Close the left rear flank of a lifting deck below its white cover, x = −440 to −72, and line the pocket of a folding arm. Quantity 150 a year; it gets knocks and disinfectant. In mm, deck down, z from the floor, y left from centre:

- Plate above: underside z = 319, M4 threads at y = 130, x = −350, −260, −100; two 7 mm screw heads at x = −206 and −176, y = 125.
- Deck side y = 195; cover's edge z = 291.5 from x = −380 to −199, and z = 317 elsewhere, where the arm and the corner roller come out.
- Arm: z = 293 to 313, eye 28 across at (−191, 160), folds forward.
- Its 16 mm shaft carries an 80 mm roller below, z = 267 to 287, fitted last from underneath.
- Corner roller: 60 across at (−410, 168), z = 295 to 312.
- Safety strip on the chassis, y = 181 to 196, top z = 256.5: the deck must press it if a finger is caught.
- Screws to reach from above: y = 164, x = −355, −250, −100.

Four bends in one 1.5 mm sheet make the whole section: a flange under the plate, the pocket's back wall, its floor at z = 291, the outer face, and a lip. The lip turns in 14 mm right over the safety strip, 2.5 mm above it, so the closing edge and the sensor face each other. The back wall stays 2.5 mm off the arm's eye.

It is stainless 304, brushed and left bare, because paint in this place would chip. It is laser-cut flat, then folded.

The cut-outs follow the neighbours. The face is open for 50 mm where the roller looks out, and the lip for 82 mm so that the 80 mm roller can come up from below. The shaft has a 19 mm hole. The flange is notched round the two screw heads, flange and wall are cut away at the corner roller, and three 10 mm holes let a key reach the screws below.

The face's opening is taller than the roller needs, for the sake of folding. If it ended at z = 287.5, just over the roller and 0.5 mm below the bend to the floor, the 3.5 mm edge left over it would be too short for the die to carry, which takes about 8 mm in this sheet, and would bulge. So the opening runs on up through the bend and into the floor as far as y = 191, 1 mm past the bend, over the same 50 mm.

CAD program (CadQuery, mm):

```python
"""Left rear strip."""

import cadquery as cq

DECK_BACK = -440
DECK_HALF = 195
RUB_BOTTOM, RUB_TOP, POCKET_TOP = 259, 291, 319
NOTCH_X = -380
ARM_X = -191
ARM_Y = 160
PINCH_Y = 181
RUB_T, RUB_WALL, RUB_EDGE, RUB_SEAM = 1.5, 142, 122, -71
ROLLER_D = 80

ACCESS_D = 10  # lets an M5 cap screw and its driver through
CLEAR = {3: 3.4, 4: 4.5, 5: 5.5, 6: 6.6, 8: 9}
BASE_HOLES = [(x, 164) for x in (-355, -250, -100)]
RUB_HOLES = [(x, RUB_EDGE + 8) for x in (-350, -260, -100)]

# The stainless strip under a white cover, which also lines the arms' pocket. Its ledge lies on z = 0; its lower lip turns in over the pinch strip.
top, bottom = POCKET_TOP - RUB_TOP, RUB_BOTTOM - RUB_TOP
length = RUB_SEAM - 1 - DECK_BACK
t = RUB_T
r_in, r_out = RUB_T, 2 * RUB_T  # inside and outside of each bend
wall = RUB_WALL + t

strip = (
    cq.Workplane("YZ", origin=(DECK_BACK, 0, 0))
    .moveTo(PINCH_Y, bottom)
    .lineTo(DECK_HALF - r_out, bottom)
    .tangentArcPoint((DECK_HALF, bottom + r_out), relative=False)
    .lineTo(DECK_HALF, -r_out)
    .tangentArcPoint((DECK_HALF - r_out, 0), relative=False)
    .lineTo(wall + r_in, 0)
    .tangentArcPoint((wall, r_in), relative=False)
    .lineTo(wall, top - r_out)
    .tangentArcPoint((wall - r_out, top), relative=False)
    .lineTo(RUB_EDGE, top)
    .lineTo(RUB_EDGE, top - t)
    .lineTo(wall - r_out, top - t)
    .tangentArcPoint((RUB_WALL, top - r_out), relative=False)
    .lineTo(RUB_WALL, r_in)
    .tangentArcPoint((RUB_WALL + r_out, -t), relative=False)
    .lineTo(DECK_HALF - r_out, -t)
    .tangentArcPoint((DECK_HALF - t, -r_out), relative=False)
    .lineTo(DECK_HALF - t, bottom + r_out)
    .tangentArcPoint((DECK_HALF - r_out, bottom + t), relative=False)
    .lineTo(PINCH_Y, bottom + t)
    .close()
    .extrude(length)
)

# room for the corner roller
corner = cq.Workplane("XY", origin=(DECK_BACK - 5, RUB_EDGE - 5, -5)).box(
    NOTCH_X + 6 - (DECK_BACK - 5), RUB_WALL + 8 - (RUB_EDGE - 5), top + 6, centered=False
)

arm_notch = (
    cq.Workplane("XY", origin=(ARM_X, RUB_EDGE - 10, top - 3))
    .box(48, 19, 4, centered=(True, False, False))
    .edges("|Z")
    .fillet(3)
)

# the arm's roller looks out here; cut on through the bend, as an edge left over it would be too short to fold
window = cq.Workplane("XY", origin=(ARM_X, DECK_HALF - 4, bottom - 10)).box(
    50, 5, 11 - bottom, centered=(True, False, False)
)
lip_gap = cq.Workplane("XY", origin=(ARM_X, PINCH_Y - 1, bottom - 1)).box(
    ROLLER_D + 2, DECK_HALF - PINCH_Y + 2, 3 * RUB_T + 1, centered=(True, False, False)
)

strip = strip.cut(corner).cut(arm_notch).cut(window).cut(lip_gap)

result = (
    strip.copyWorkplane(cq.Workplane("XY", origin=(0, 0, top + 1)))
    .pushPoints([(ARM_X, ARM_Y)])
    .hole(19)
    .pushPoints(BASE_HOLES)
    .hole(ACCESS_D)
    .pushPoints(RUB_HOLES)
    .hole(CLEAR[4])
)
```
